The top of a robot column needs a closure that sheds spills, withstands wiping with ethanol and covers moving parts; 150 are needed a year. It sits on a light band whose top is z 0 and whose outline, from the main axis, runs from x −106.5 to 57.5 and from y 74.5 back to a radius of 177.5 mm, and the spine below offers M5 threads at x −36, y 101.5 and at x ±46, y 153, through a 5 mm head plate level with the band. Under it a counterweight rises to z 4 and may overrun by 8 mm, over x −37 to 36 and y 113.5 to 160.5, a lamp board with its screws reaches z 6.3 between x −82 and 53, and in front the arm's back passes at y 72.

Spills should run off and the counterweight needs height in the middle, so the cap is a dome. It is cast in polyurethane in a soft tool, which suits 150 a year, and painted. Dome, rim and bosses all open upward or downward, so the tool needs no slides. A free-standing boss at x 46 would leave only 0.5 mm to the rim, and the tool's fin between them, 10 mm high, would soon tear. So this boss runs into the rim over its full width of 15 mm.

The dome peaks 20 mm above the band at x −5, y 112, with radii of 310 mm across the column and 600 mm from front to back. It falls to between 2 and 3 mm at the left edge. With a 2.5 mm top, the ceiling over the counterweight's worst corner is at z 12.8, which leaves 0.8 mm above the full overrun.

The outline is flush with the band and stays 2.5 mm from the passing arm. The rim is 3.5 mm thick. Three 15 mm bosses carry the screws, whose heads sit 5 mm above the band, below the dome's surface. Left open, their 9.5 mm pockets would catch spills, which could seep down past the screws. So each pocket is closed by a silicone plug, which ethanol doesn't harm: its 10 mm stem is pressed in, and its thin, soft head lies on the dome. The stem is only 3 mm long, since the screw head at x 46 lies only 3.5 mm below the pocket's lower edge.

CAD program (build123d, mm):

```python
"""Cap."""

from build123d import *

FOOT_Z = 44
FRONT_Y = 76
BACK_R = 176
TOP_Z = 775
BAND_T = 5
HEIGHT = 800
SLOTTED_SIDE = [(-93, FOOT_Z), (-103, 400), (-105, TOP_Z)]
FLARED_SIDE = [(134, FOOT_Z), (80, 377), (56, TOP_Z)]
PORTS = [(-36, 101.5), (-46, 153), (46, 153)]
CUT = Mode.SUBTRACT
FACING = {"+Z": Rot(0, 0, 0), "-Z": Rot(180, 0, 0), "+X": Rot(0, 90, 0), "-X": Rot(0, -90, 0), "+Y": Rot(-90, 0, 0), "-Y": Rot(90, 0, 0)}


def at(points, height, way="+Z"):
    """Places that face one way; points are (x, y), (y, z) or (x, z) across it."""
    return [Pos({"Z": (u, v, height), "X": (height, u, v), "Y": (u, height, v)}[way[1]]) * FACING[way] for u, v in points]


def patch(x0, x1, y0, y1, r=0, mode=Mode.ADD):
    with Locations(((x0 + x1) / 2, (y0 + y1) / 2)):
        RectangleRounded(x1 - x0, y1 - y0, r, mode=mode) if r else Rectangle(x1 - x0, y1 - y0, mode=mode)


def posts(points, d, start, end, axis="Z", mode=Mode.ADD):
    with Locations(*at(points, (start + end) / 2, "+" + axis)):
        Cylinder(d / 2, abs(end - start), mode=mode)


def holes(points, d, start, end, axis="Z"):
    posts(points, d, start, end, axis, CUT)


def crown(x, y, z, along, across):
    """All that lies under a roof with its top at (x, y, z), curved by one radius along x and another across."""
    with BuildPart() as roof:
        with BuildSketch(Plane.YZ):
            with BuildLine():
                sag = 90**2 / (2 * across)
                bow = Bezier((-90, along - sag), (0, along + sag), (90, along - sag))
                Polyline(bow @ 1, (90, along - 100), (-90, along - 100), bow @ 0)
            make_face()
        revolve(axis=Axis.Y, revolution_arc=60)
    return Pos(x, y, z - along) * Rot(0, -30, 0) * roof.part


def cap_outline(grow):
    with BuildSketch() as outline:
        Circle(BACK_R + grow)
        patch(SLOTTED_SIDE[2][0] - grow, FLARED_SIDE[2][0] + grow, FRONT_Y - grow, 200, mode=Mode.INTERSECT)
        fillet(outline.vertices(), 5 + grow)
    return outline.sketch


top = HEIGHT - TOP_Z - BAND_T
with BuildPart() as room:
    extrude(cap_outline(-2), top)
    add(crown(-5, 112, top - 2.5, 310, 600), mode=Mode.INTERSECT)
    holes(PORTS[:2], 15, 0, top)
    with BuildSketch(), Locations((PORTS[2][0] + 10, PORTS[2][1])):  # the third boss runs into the rim, to leave no thin slot
        SlotCenterToCenter(20, 15)
    extrude(amount=top, mode=CUT)
with BuildPart() as cap:
    extrude(cap_outline(1.5), top + 1)
    add(crown(-5, 112, top, 310, 600), mode=Mode.INTERSECT)
    add(room.part, mode=CUT)
    holes(PORTS, 5.5, 0, top)
    holes(PORTS, 9.5, 5, top)  # each closed by a silicone plug

result = cap.part
```
